The upper connection point of a robot arm: cables arrive here, and users plug in their tools. Origin: elbow axis, x toward the tool, mm.

- Two supports underneath offer M3 threads at x 40 and 54, y ±29.
- The part lies flush in a cover opening 134 × 74, centred at x 36, its rear corners rounded to 31.
- An M25 conduit gland, 40 across and 42 high, stands at (6, 0). The moving conduit pulls it with about 30 N in any direction (estimate).
- Also to be carried, at places of your choice: a lamp (M16 thread, 26 head), a push button (M12, 16 head), a 15-pin D-sub socket, one M14 and two M12 air ports, and an M4 earth screw.
- Nuts go on from below before fitting.
- Indoors; 1,000 a year; no press tool.

Everything here is a hole in a flat sheet, and no press tool is allowed, so the plate is laser cut from DC01 steel and zinc plated. At 132 × 72 mm it leaves 1 mm all round in the cover's opening.

The conduit sets the thickness. Its gland stands behind the four screws, so the plate bends across the line of lamp, button and screw holes, where 36.6 mm of width is left. With 2 mm sheet, 30 N at the gland's top, 42 mm up and 34 mm behind the screws, has a lever of up to 54 mm and gives 30 × 54 / (36.6 × 2² / 6) = 66 MPa, well below DC01's yield.

Lamp and button sit side by side just ahead of the gland. The D-sub and the air ports take the front half, toward the tool. The earth screw gets a pressed-in M4 nut in a 5.4 mm hole, because 2 mm is too thin for a sound thread.

The part in CadQuery (millimetres):

```python
"""Top plate."""

import cadquery as cq

CLEARANCE = {3: 3.4, 4: 4.5, 5: 5.5, 8: 9}  # ISO 273, medium
CLINCH_HOLE = 5.4


def both_sides(xs, y):
    return [(x, side * y) for x in xs for side in (1, -1)]


DSUB_CUTOUT = (27.5, 11)
DSUB_HOLES = 33.3
AIR_PORTS = [(6, 14), (4, 12), (4, 12)]  # tube and bulkhead thread
FITTING_THREAD = 25
TOP_FITTING_X = 6
LEG_X = 47
LEG_Y = 36
LEG_THICK = 3
LEG_SCREW_X = 7
LEG_SCREW_Y = 10
TOP_PLATE_X, TOP_PLATE_SIZE, TOP_PLATE_CORNER, TOP_PLATE_REAR_CORNER = 36, (132, 72, 2), 6, 30
LAMP_AT = (38, 12)
LAMP_THREAD = 16
BUTTON_AT = (38, -12)
BUTTON_THREAD = 12
TOP_EARTH = (22, -25)
TOP_DSUB, TOP_AIR = (81, 20), [(62, 0), (72, -20), (91, -20)]
TOP_PLATE_SCREWS = both_sides((LEG_X - LEG_SCREW_X, LEG_X + LEG_SCREW_X), LEG_Y + LEG_THICK - LEG_SCREW_Y)


def pierce(plate, d, places):
    return plate.faces(">Z").workplane(origin=(0, 0, 0)).pushPoints(places).hole(d)


def user_ports(plate, dsub, air, earth):
    """Openings for the D-sub, the three air bulkheads and the earth screw's nut."""
    x, y = dsub
    cutout = (
        cq.Workplane("XY")
        .center(x, y)
        .rect(*DSUB_CUTOUT)
        .extrude(TOP_PLATE_SIZE[2])
        .edges("|Z")
        .fillet(2)
    )
    plate = plate.cut(cutout)
    plate = pierce(plate, 3.2, [(x + side * DSUB_HOLES / 2, y) for side in (-1, 1)])
    for place, (_, thread) in zip(air, AIR_PORTS):
        plate = pierce(plate, thread + 0.4, [place])
    return pierce(plate, CLINCH_HOLE, [earth])


part = (
    cq.Workplane("XY")
    .center(TOP_PLATE_X, 0)
    .box(*TOP_PLATE_SIZE, centered=(True, True, False))
    .edges("|Z and <X")
    .fillet(TOP_PLATE_REAR_CORNER)
    .edges("|Z and >X")
    .fillet(TOP_PLATE_CORNER)
)
part = pierce(part, FITTING_THREAD + 0.4, [(TOP_FITTING_X, 0)])
part = pierce(part, LAMP_THREAD + 0.3, [LAMP_AT])
part = pierce(part, BUTTON_THREAD + 0.3, [BUTTON_AT])
part = pierce(part, CLEARANCE[3], TOP_PLATE_SCREWS)
part = user_ports(part, TOP_DSUB, TOP_AIR, TOP_EARTH)

result = part
```
